A drone's arm turns on a standard servo that sits outside the frame's rear right corner, and something has to carry it there. Datum is on the boom's axis, 10 mm short of its end, x right, y forward. The frame's flat bracket offers its top face and these M3 holes: four round the datum, 11 mm apart along the boom (which points to 315°) and 17 mm across it, and two at x 58.6, y 102.9 and 119.9.

The servo's shaft is at x 44.6, y −42.6, pointing up. Its 40.4 × 20 mm case is centred at x 44.6, y −32.5, long side in y, and its ears lie level with the bracket, their tops flush with its top face. Their holes are 49.5 mm apart in y and 10 mm in x. The arm pushes with up to 28 N, parallel to the bracket and 22 mm above its top face. The servo turns it with up to 3.2 N m, and twists its mount as hard. Two a year.

The ears' tops are flush with the bracket's top, so one flat plate can lie on the bracket and hold the servo from above, its case standing up through a window. That suits laser-cut 6061-T6 sheet, 2 mm thick and anodised.

A tongue from the boom's tip alone would twist and swing. I run two legs to the servo, one about 12 mm wide from the four holes at the tip and one about 20 mm wide from the two holes further forward. With the bracket they close a triangle, which is stiff in its plane. Both legs use screws that are there anyway.

The window is 20.6 × 41 mm, 0.3 mm clear all round. The weakest place is beside it, where two strips 4.7 mm wide remain. If they took the whole 28 N × 22 mm = 0.62 N m in bending, they would see about 100 MPa. The servo's 3.2 N m puts 65 N across the plate at each pair of its screws, 49.5 mm apart. If the strips alone passed that on, each would bend edgeways under 32 N × 20.5 mm, which adds about 90 MPa. Together that is about 190 MPa, still under the alloy's 240 MPa, but with no room for narrower strips.

CAD program (CadQuery, mm):

```python
"""Arm brace. Closes a triangle over the rear right bracket and carries the servo at its apex."""

import math
import cadquery as cq

M3_CLEAR = 3.4
BOOM_ANGLES = (45, 135, 225, 315)
FRONT_RIGHT, FRONT_LEFT, REAR_LEFT, REAR_RIGHT = BOOM_ANGLES
TIP_R = 405
ARM_AT = 345
BRACKET_T = 2
TIP = TIP_R / math.sqrt(2)
SADDLE_SCREWS = (11, 17)
ROD_AT = 175
SOCKET_SCREWS = 17
MAST_X = 331
SERVO_Y = -329
SERVO_CASE = (40.4, 20)
SERVO_AX = 10.1
SERVO_HOLES = (49.5, 10)
SERVO_MID = SERVO_Y + SERVO_CASE[0] / 2 - SERVO_AX
CORNER = cq.Vector(TIP, -TIP, 0)


def both(size):
    return -size / 2, size / 2


def saddle_holes():
    return [(x, y) for x in both(SADDLE_SCREWS[0]) for y in both(SADDLE_SCREWS[1])]


BRACE_OUTLINE = ((335, -161), (335, -205), (322, -282), (316, -288), (316, -341), (298, -334), (278, -313), (281, -306), (305, -282), (291, -268), (214, -345),
                 (214, -355), (274, -355), (274, -326), (291, -344), (314, -352), (346, -352), (346, -288), (342, -282), (354, -211), (362, -206), (362, -176), (355, -171), (355, -161))


def servo_holes():
    return [(MAST_X + x, SERVO_MID + y) for x in both(SERVO_HOLES[1]) for y in both(SERVO_HOLES[0])]


servo_window = (
    cq.Workplane("XY")
    .center(MAST_X, SERVO_MID)
    .rect(SERVO_CASE[1] + 0.6, SERVO_CASE[0] + 0.6)
    .extrude(BRACKET_T)
    .edges("|Z")
    .fillet(1)
)
screws = (
    cq.Workplane("XY")
    .pushPoints(servo_holes() + [(ARM_AT, s - ROD_AT) for s in both(SOCKET_SCREWS)])
    .circle(M3_CLEAR / 2)
    .extrude(BRACKET_T)
)
saddle_screws = (
    cq.Workplane("XY")
    .pushPoints(saddle_holes())
    .circle(M3_CLEAR / 2)
    .extrude(BRACKET_T)
    .rotate((0, 0, 0), (0, 0, 1), REAR_RIGHT)
)

brace = (
    cq.Workplane("XY")
    .polyline(BRACE_OUTLINE)
    .close()
    .extrude(BRACKET_T)
    .edges("|Z")
    .fillet(1.5)
    .cut(servo_window)
    .cut(screws)
    .translate(CORNER * -1)
    .cut(saddle_screws)
)

result = brace
```
